- Carries one laser mirror, 25.4 in diameter and 6.35 thick, so that it can be taken out and cleaned as a unit.
- Outside: it is clamped in a slit bore, 46 in diameter and 10 long.
- Mirror side: a ring presses on the glass through an O-ring. The ring's recess is 2.15 deep, 0.8 of it for the squeezed O-ring. The ring has three M2.5 threads on a 34 mm circle and is 5 thick; the screws are 12 long and come from the other side.
- Other side: on one of the two in each laser, a rubber bellows with a bore of 23.4 grips the part over 5 mm and keeps out dust.
- The beam on the axis is up to 4 mm wide.
- Indoor air; 400 a year.

The cell is a disc with a collar, milled from 6061 in two settings and anodised. The disc is 45.97 mm in diameter and 10 thick, so it slides into the clamp with 0.03 mm of play.

The ring's recess leaves 2.15 - 0.8 = 1.35 mm for glass that stands proud. The seat is therefore 6.35 - 1.35 = 5 mm deep, and 25.5 in diameter for 0.1 mm of play. Behind it the bore narrows to 15 mm, which gives the glass a shoulder over 5 mm wide and the beam ample room.

On the other side a 24 mm collar, 9 long, stretches the bellows by 0.6 mm. The three screw heads are sunk 2.9 mm into the face around it. The 12 mm screws then reach 4.9 mm into the ring and stop just short of its far face.

The part in FreeCAD (millimetres):

```python
"""Mirror cell."""

import math
import FreeCAD as App
import Part
from FreeCAD import Vector

Z = Vector(0, 0, 1)
CLEAR = {2: 2.4, 2.5: 2.9, 3: 3.4, 4: 4.5, 5: 5.5}
COUNTERBORE = {2.5: 5, 3: 6, 4: 8, 5: 9.5}
SINK = {m: m + 0.4 for m in COUNTERBORE}
LEAD_IN = 0.5
MIRROR_SEAT = 25.5
MIRROR_DEPTH = 5
CELL_D, CELL_T, CELL_BORE, CELL_PCD, CELL_PLAY = 46, 10, 15, 34, 0.03
SPIGOT_D, SPIGOT_L = 24, 9


def drill(point, out, d, depth):
    return Part.makeCylinder(d / 2, depth, point, -out)


def counterbore(point, out, m, depth, sink=None):
    return [drill(point, out, CLEAR[m], depth), drill(point, out, COUNTERBORE[m], sink or SINK[m])]


def round_points(pcd, count, start):
    turns = [math.radians(start + 360 * k / count) for k in range(count)]
    return [(pcd / 2 * math.cos(turn), pcd / 2 * math.sin(turn)) for turn in turns]


cell = Part.makeCylinder((CELL_D - CELL_PLAY) / 2, CELL_T)
cell = cell.fuse(Part.makeCylinder(SPIGOT_D / 2, CELL_T + SPIGOT_L)).removeSplitter()
rims = [
    edge for edge in cell.Edges
    if isinstance(edge.Curve, Part.Circle)
    and (edge.Curve.Radius > SPIGOT_D / 2 + 1 or edge.Curve.Center.z > CELL_T + 1)
]
cell = cell.makeChamfer(LEAD_IN, rims)

holes = [
    drill(Vector(0, 0, 0), -Z, CELL_BORE, CELL_T + SPIGOT_L),
    drill(Vector(0, 0, 0), -Z, MIRROR_SEAT, MIRROR_DEPTH),
]
for x, y in round_points(CELL_PCD, 3, 90):
    holes += counterbore(Vector(x, y, CELL_T), Z, 2.5, CELL_T)
for hole in holes:
    cell = cell.cut(hole)

result = cell.removeSplitter()
Part.show(result)
```
